A gripper's air cylinder is closed at the top by this cap, against 7 bar. Take the underside of its spiral retaining ring as datum: the ring is 61.2 mm inside, and the robot's adapter face lies 4.9 mm above and must not be touched. Below the datum the body's bore narrows from 66.6 to 65.3 mm by a cone of 30° a side, then stays at 65.3 mm from 1.1 to 4.4 mm down, where a 62 x 1.5 mm O-ring has to seal; the piston's face rises to 5.1 mm below the datum, with a screw head 14 mm wide and 4.4 mm high on it. The yearly need is 400.

The air pushes with 3,349 mm² x 0.7 MPa = 2,344 N, all of it carried by the ring. The rim is 4.6 mm thick and has a cone that rests on the body's cone, so the cap cannot drop onto the piston.

A recess 20 mm wide and 4.5 mm deep clears the screw head. A raised centre, 47.6 mm across and 3.4 mm high, gives the thickness back inside the ring and ends 1.5 mm below the adapter. Inside the seal groove the thinnest place is then 3.5 mm. Even a disc that thin all over would see only 1.24 x 0.7 x 32.6² / 3.5² = 75 MPa, which 6061-T6 carries.

The seal groove has a 63 mm root and squeezes the still O-ring by 23%. The cap is turned from bar, with rim, cone and groove in one chucking, and hard anodised.

The part in CadQuery (millimetres):

```python
"""Cap: z = 0 is its inner face, 4.6 mm below the retaining ring's underside; z points up to the adapter."""

from math import radians, tan
import cadquery as cq

EDGE = 0.4  # edge break
SEAL_LEAD_ANGLE = 30  # of the cones that squeeze an O-ring on its way in
SEAL_LEAD = tan(radians(SEAL_LEAD_ANGLE))
SEAT_D, SEAT_MOUTH = 65.3, 66.6  # the cap seal's bore; the cone above it leads the seal in and stops the cap
CAP_T, BOSS_D, BOSS_H, BOSS_ROOT_R = 4.6, 47.6, 3.4, 0.8
CAP_D, CAP_RIM_D = SEAT_D - 0.15, SEAT_MOUTH - 0.4  # the cone between them lies on the body's cone
CAP_GLAND_D, CAP_GLAND_W, CAP_LIP, CAP_EDGE = 63, 2, 1, 0.3
CAP_RECESS_D, CAP_RECESS_DEPTH = 20, 4.5  # room for the piston screw's head


def cap_rim_outline():
    """From the cap's inner face over its cone to its shoulder, as (radius, z)."""
    on_cone = lambda d: (d / 2, CAP_T + (d - SEAT_MOUTH) / 2 / SEAL_LEAD)
    return [(CAP_D / 2 - CAP_EDGE, 0), (CAP_D / 2, CAP_EDGE), on_cone(CAP_D), on_cone(CAP_RIM_D), (CAP_RIM_D / 2, CAP_T)]


high = CAP_T + BOSS_H
cap = (
    cq.Workplane("XZ")
    .polyline([(0, 0), *cap_rim_outline()])
    .lineTo(BOSS_D / 2 + BOSS_ROOT_R, CAP_T)
    .tangentArcPoint((BOSS_D / 2, CAP_T + BOSS_ROOT_R), relative=False)
    .lineTo(BOSS_D / 2, high - EDGE)
    .lineTo(BOSS_D / 2 - EDGE, high)
    .lineTo(0, high)
    .close()
    .revolve(360, (0, 0), (0, 1))
)
gland = (
    cq.Workplane("XY", origin=(0, 0, CAP_LIP))
    .circle(CAP_RIM_D / 2)
    .circle(CAP_GLAND_D / 2)
    .extrude(CAP_GLAND_W)
)
recess = cq.Workplane("XY").circle(CAP_RECESS_D / 2).extrude(CAP_RECESS_DEPTH)

result = cap.cut(gland).cut(recess)
```
